- Closes the upper back of a small robot's round torso and carries its power switch.
- Datum: floor under the axle's middle; x to the robot's left, y rearward, z up; mm.
- Torso: 75 outside, 71 bore; open above z 62 from y −10.5 rearward. A lip of 35.25 outer radius stands 3 high inside the lower edge.
- Neck ring: rests on the torso's front rim at z 88 and overhangs the opening. Its skirt, of 35.25 outer radius, hangs inside the opening down to z 76.5; a notch in it, 18 wide and up to z 85, clears the switch.
- Screw blocks stand inside at radius 35.4, on the rear centreline: the torso's at z 67, the ring's at z 81. Screws are 3.5, heads 7.6.
- Switch: upright, 30° left of the rear centreline, middle at z 75; cut-out 13.5 x 8.5, rim 15 x 10.5. It needs a flat seat.
- Load: a thumb on the switch, about 5 N.
- Dry classroom use; 200 needed yearly.

A curved 2 mm wall carries on the torso's 75 mm outside and slips over the lip with 0.25 mm to spare. It is 25.4 mm high. That leaves 0.6 mm under the neck ring, so the ring seats on the torso and never on this cover. The front edges also stop 0.25 mm short of the torso's.

The switch cannot seat on a curve, so a flat panel 1.6 mm thick is let into the wall. Its cut-out is 13.7 mm long, 0.2 mm over the switch's nominal size.

Both screws pass through 3.8 mm holes and bear on shallow flat seats. The blocks stand only 0.1 mm behind the wall, so tightening hardly bends it.

PLA is printed standing on the lower edge, with a brim for that narrow footing. The switch opening then has only 8.5 mm to bridge and needs no support.

CAD program (OpenSCAD, mm):

```openscad
// Rear cover.

$fn = 96;

WALL = 2;
FIT = 0.25;  // a side, where one print slips into another
EDGE = 0.4;  // chamfer along the seams
BODY_R = 37.5;
BODY_TOP = 88;
BORE_R = BODY_R - WALL;
COVER_BOTTOM = 62;
COVER_GAP = 0.6;  // under the neck ring
WINDOW_HALF = 10.5;  // how far in front of the axle the torso's opening starts
SHELL_HEAD_D = 7.6;
SHELL_CLEAR = 3.8;
SPOT = 0.2;  // depth of the flat seat under a head
CHEST_SCREW_Z = 81;
COVER_SCREW_Z = 67;
PANEL_R = 36.4;
PANEL_T = 1.6;
PANEL_Z = 75;
PANEL_ANGLE = 30;
ROCKER_L = 15;
ROCKER_W = 10.5;
ROCKER_CUT_L = 13.5;  // cut-out of the 15 x 10.5 rocker switch
ROCKER_CUT_W = 8.5;
eps = 0.01;

// Puts its children on the plane that faces outward at radius r and height z; the angle runs from +x, and the plane's y points up.
module radial(angle, r, z) {
    rotate([0, 0, angle])
        translate([r, 0, z])
            rotate([90, 0, 90])
                children();
}

// The rocker stands upright, on at the top.
module switch_seat() {
    radial(90 - PANEL_ANGLE, PANEL_R, PANEL_Z)
        rotate([0, 0, 90])
            children();
}

module rounded_rectangle(l, w, r) {
    offset(r = r)
        square([l - 2 * r, w - 2 * r], center = true);
}

module shell() {
    top = BODY_TOP - COVER_GAP;
    difference() {
        rotate_extrude($fn = 360)
            polygon([
                [BORE_R, COVER_BOTTOM],
                [BODY_R - EDGE, COVER_BOTTOM],
                [BODY_R, COVER_BOTTOM + EDGE],
                [BODY_R, top - EDGE],
                [BODY_R - EDGE, top],
                [BORE_R + EDGE, top],
                [BORE_R, top - EDGE]
            ]);
        translate([-1.5 * BODY_R, FIT - WINDOW_HALF - BODY_R, COVER_BOTTOM - 1])
            cube([3 * BODY_R, BODY_R, top - COVER_BOTTOM + 2]);
    }
}

module screw_hole() {
    cylinder(r = SHELL_HEAD_D / 2 + SPOT, h = 1);
    translate([0, 0, -WALL - 1])
        cylinder(d = SHELL_CLEAR, h = WALL + 1 + eps);
}

difference() {
    union() {
        shell();
        // flat panel for the switch
        switch_seat()
            translate([0, 0, -PANEL_T])
                linear_extrude(PANEL_T - 0.3)
                    rounded_rectangle(ROCKER_L + 3, ROCKER_W + 3.5, 2);
    }
    switch_seat() {
        linear_extrude(WALL)
            rounded_rectangle(ROCKER_L + 1, ROCKER_W + 1.5, 1.5);
        cube([ROCKER_CUT_L + 0.2, ROCKER_CUT_W, 3 * WALL], center = true);
    }
    for (z = [CHEST_SCREW_Z, COVER_SCREW_Z])
        radial(90, BODY_R - SPOT, z)
            screw_hole();
}
```
